This part keeps water and coolant out where a signal connector is screwed to a cast tower on a motor. The connector's flange is 38.1 mm square, with four M3 screws at the corners of a 29.4 mm square and a body 28.5 mm across that passes down into the tower. The tower's flat top is 43 mm long, narrows from 40 to 38.5 mm in width, and has a 32 mm round opening on the same centre. The screw holes break through into the tower, and the screw heads have their own seals. The joint must reach IP67 at up to about 100 °C. One is used per motor, 8,000 a year.

The sealing land is the metal left between the 32 mm opening and the edge of the connector's flange, about 3 mm at the middle of each side. The gasket uses all of it. Its hole matches the opening, and its 39 mm square reaches just past the flange, about to the tower's sides.

Four 3.2 mm holes let the screws through and hold the gasket in place during assembly. Between them and the opening there is still 3.2 mm of rubber.

Sheet nitrile resists coolant and oil. It is 1 mm thick and meant to be tightened to 0.8, enough to fill the unevenness of a milled face. No stop sets that gap, so the screws' torque has to be controlled. The outline is cut with a steel-rule die.

The model, in CadQuery:

```python
"""Encoder receptacle gasket."""

import cadquery as cq

GASKET_T = 1
TOWER_W = 40
TOWER_BORE = 32
ENCODER_HOLES = 29.4

side = TOWER_W - 1
holes = ENCODER_HOLES
opening = TOWER_BORE

gasket = (
    cq.Workplane("XY")
    .rect(side, side)
    .extrude(GASKET_T)
    .edges("|Z")
    .fillet(3)
    .cut(cq.Workplane("XY").circle(opening / 2).extrude(GASKET_T))
    .cut(
        cq.Workplane("XY")
        .rarray(holes, holes, 2, 2)
        .circle(3.2 / 2)
        .extrude(GASKET_T)
    )
)

result = gasket
```
